Design the sliding jaw that carries one finger of a pneumatic gripper; 1,200 a year. Heights are from the channel floor, x from the gripper's centre, jaws closed. Travel is 8 mm outward.

- **Channel:** aluminium, 26 wide. Three grooves a side at heights 3.5, 10 and 16.5, each 5.5 deep, 2 wide at the bottom, 15 degree flanks.
- **Wedge:** rises 21 to open. At its top (height 8.5) it has a core to x = 6, an 11 wide neck, and a 21 wide slide from x = 14 to 22. All faces lean outward going down, 8 in 21. It pulls with up to 4.2 kN closed and 4.9 kN near open.
- **Finger:** M10 at x = 39 and 71, 14 mm sleeves 4 deep, face at 31.5.
- **Fixed cover:** underside at 30, inward of x = 28.
- **Switch cam:** 15.8 wide, top at 9.4, set between x = 59 and 75. Its M4 screw is at y = -3.5, height 5; a second screw pushes at y = 3.5.
- **Room:** x = 0 to 96, travel included.

The finger puts 664 Nm on the guide, in grinding dust.

A 664 Nm tilting moment wants length, so the jaw fills 79.5 mm of the channel. Its six ribs bear over 3.7 mm each: 6 x 664,000 / (22.2 x 79.5²) = 28 MPa at the ends.

The steel is 16MnCr5, milled, case-hardened to 60 HRC and ground on the flanks, with 0.04 play on each. Slits 2.5 wide at the rib roots let the wheel run out and leave roots 4 mm thick.

A slanted T-slot takes the wedge. Closed, only 8.3 mm of slide height bears on the two lips, at 59 MPa. The walls beside the slot are 2.15 mm between the ribs. The pull acts on the lips, 2.35 mm inside the slot's sides, so it bends the walls as well as stretching them, and 2.15 mm alone would not stand that: the ribs must help. If only that height carried the pull, wall and lowest rib together would have 36 mm² and 161 mm⁴, with their centre 2.85 mm outside the slot's side and so 5.2 mm from the pull. At the slot's side they would see 2,100 / 36 + 2,100 x 5.2 x 2.85 / 161 = 252 MPa, under half the core's yield of about 590 MPa.

Inward of x = 28.5 the top drops to height 29, under the fixed cover. The cam's pocket opens below and outward, so the cam goes in and is set from the end.

The model, in FreeCAD:

```python
"""Base jaw, closed. Here z is measured from the gripper's mounting face, 87 mm below the channel floor."""

import math
import FreeCAD as App
import Part
from FreeCAD import Vector

THREADS = {"M3": (3, 0.5, 2.5), "M4": (4, 0.7, 3.3), "M5": (5, 0.8, 4.2), "M8": (8, 1.25, 6.8), "M10": (10, 1.5, 8.5), "G1/8": (9.728, 0.907, 8.8)}
LEAD = 0.4  # lead-in chamfer of seats and spigots
SLEEVE_D = 14
SLEEVE_SEAT = 4
CHANNEL_W, CHANNEL_Z = 26, 87
RIB_OUT, RIB_TIP, RIB_PITCH, RIB_FLANK, RIB_Z, RIBS = 5.5, 2, 6.5, 15, 90.5, 3
FLANK_PLAY, SIDE_PLAY, FLOOR_PLAY, GUIDE_LEAD = 0.04, 0.15, 0.2, 1
RELIEF_W = 2.5  # slits at the roots of the jaw's ribs, in which the grinding wheel runs out
RIB_SLOPE = math.tan(math.radians(RIB_FLANK))
RIB_ZS = [RIB_Z + k * RIB_PITCH for k in range(RIBS)]
RELIEF_ZS = [RIB_Z + (k - 0.5) * RIB_PITCH for k in range(RIBS + 1)]
JAW_STROKE, PISTON_STROKE = 8, 21
SLOPE = JAW_STROKE / PISTON_STROKE
WEDGE_W = 21
WEDGE_TOP_Z = 95.5
WEDGE_NECK_W = 11
HOOK_R = 0.5
WEDGE_CORE, WEDGE_HOOK, WEDGE_BACK = 6, 14, 22
SLIDE_PLAY, SLOT_PLAY, LIP_GAP = 0.03, 0.2, 1
SLOT_W, THROAT_W = WEDGE_W + 2 * SLOT_PLAY, WEDGE_NECK_W + 2 * (HOOK_R + SLOT_PLAY)
LIP_FRONT, LIP_BACK, SLOT_BACK = WEDGE_CORE + LIP_GAP, WEDGE_HOOK - SLIDE_PLAY, WEDGE_BACK + SLIDE_PLAY
PAD_X, FINGER_PITCH = 55, 32
JAW_IN, JAW_STEP_X, JAW_OUT, JAW_LOW_Z, JAW_TOP_Z = 0.5, 28.5, 80, 116, 118.5
FINGER_TAP = (18, 21)
JAW_W = CHANNEL_W - 2 * SIDE_PLAY
JAW_Z = CHANNEL_Z + FLOOR_PLAY
FINGER_XS = (PAD_X - FINGER_PITCH / 2, PAD_X + FINGER_PITCH / 2)
CAM_Y, CAM_Z = 3.5, 92
CAM_POCKET_X, CAM_POCKET_W, CAM_POCKET_Z, CAM_POCKET_R = 56, 16, 96.5, 2.5
CAM_TAP = (15.5, 18)
DOWN, INWARD = Vector(0, 0, -1), Vector(-1, 0, 0)


def slant(station, z):
    """Where a wedge face lies at height z, with the jaws closed."""
    return station + (WEDGE_TOP_Z - z) * SLOPE


def slanted_band(inner, outer, low, high):
    return [(slant(inner, low), low), (slant(outer, low), low), (slant(outer, high), high), (slant(inner, high), high)]


def guide_outline(low, high, side_play=0.0, flank_play=0.0):
    """The guide's section in (y, z): the channel, or with play the jaw."""
    side, tip = CHANNEL_W / 2 - side_play, CHANNEL_W / 2 + RIB_OUT - side_play
    at_tip = RIB_TIP / 2 + side_play * RIB_SLOPE - flank_play
    at_root = at_tip + RIB_OUT * RIB_SLOPE
    half = [(side, low)]
    for z in RIB_ZS:
        half += [(side, z - at_root), (tip, z - at_tip), (tip, z + at_tip), (side, z + at_root)]
    half.append((side, high))
    return half + [(-y, z) for y, z in reversed(half)]


def prism(points, along):
    return Part.Face(Part.makePolygon(points + points[:1])).extrude(along)


def hole(part, mouth, into, d, deep, lead=0.0):
    """A hole from the mouth into the part, with a chamfer at its mouth."""
    part = part.cut(Part.makeCylinder(d / 2, deep, mouth, into))
    if lead:
        part = part.cut(Part.makeCone(d / 2 + lead, d / 2, lead, mouth, into))
    return part


def tapped(part, mouth, into, thread, deep, drilled, lead=0.0):
    major, _, core = THREADS[thread]
    part = hole(part, mouth, into, major, deep, lead)
    return hole(part, mouth, into, core, drilled)


outline = [Vector(JAW_IN, y, z) for y, z in guide_outline(JAW_Z, JAW_TOP_Z, SIDE_PLAY, FLANK_PLAY)]
jaw = prism(outline, Vector(JAW_OUT - JAW_IN, 0, 0))
for y in (JAW_W / 2, -JAW_W / 2 - RIB_OUT):
    for z in RELIEF_ZS:
        jaw = jaw.cut(Part.makeBox(2 * JAW_OUT, RIB_OUT, RELIEF_W, Vector(-JAW_OUT, y, z - RELIEF_W / 2)))
plan = Part.makeBox(JAW_OUT - JAW_IN, JAW_W + 2 * RIB_OUT, JAW_TOP_Z - JAW_Z, Vector(JAW_IN, -JAW_W / 2 - RIB_OUT, JAW_Z))
plan = plan.makeChamfer(GUIDE_LEAD, [e for e in plan.Edges if e.BoundBox.ZLength > 1])
jaw = jaw.common(plan)
jaw = jaw.cut(Part.makeBox(2 * JAW_STEP_X, CHANNEL_W, JAW_TOP_Z - JAW_LOW_Z, Vector(-JAW_STEP_X, -CHANNEL_W / 2, JAW_LOW_Z)))

# Slanted T-slot: room for the wedge's core, throat between the lips, and the slide's way
for inner, outer, width in ((-SLOT_BACK, LIP_FRONT, SLOT_W), (WEDGE_CORE, WEDGE_HOOK, THROAT_W), (LIP_BACK, SLOT_BACK, SLOT_W)):
    band = [Vector(x, -width / 2, z) for x, z in slanted_band(inner, outer, JAW_Z, JAW_LOW_Z)]
    jaw = jaw.cut(prism(band, Vector(0, width, 0)))

# Pocket for the switch cam, open below and to the outer end
pocket = Part.makeBox(2 * (JAW_OUT - CAM_POCKET_X), CAM_POCKET_W, CAM_POCKET_Z - JAW_Z, Vector(CAM_POCKET_X, -CAM_POCKET_W / 2, JAW_Z))
pocket = pocket.makeFillet(CAM_POCKET_R, [e for e in pocket.Edges if e.BoundBox.ZLength > 1])
jaw = jaw.cut(pocket)
jaw = tapped(jaw, Vector(CAM_POCKET_X, -CAM_Y, CAM_Z), INWARD, "M4", *CAM_TAP)

for x in FINGER_XS:
    mouth = Vector(x, 0, JAW_TOP_Z)
    jaw = hole(jaw, mouth, DOWN, SLEEVE_D, SLEEVE_SEAT, LEAD)
    jaw = tapped(jaw, mouth, DOWN, "M10", *FINGER_TAP)
jaw = hole(jaw, Vector(FINGER_XS[1], 0, JAW_TOP_Z), DOWN, THREADS["M10"][2], JAW_TOP_Z - CAM_POCKET_Z)

result = jaw.removeSplitter()
Part.show(result)
```
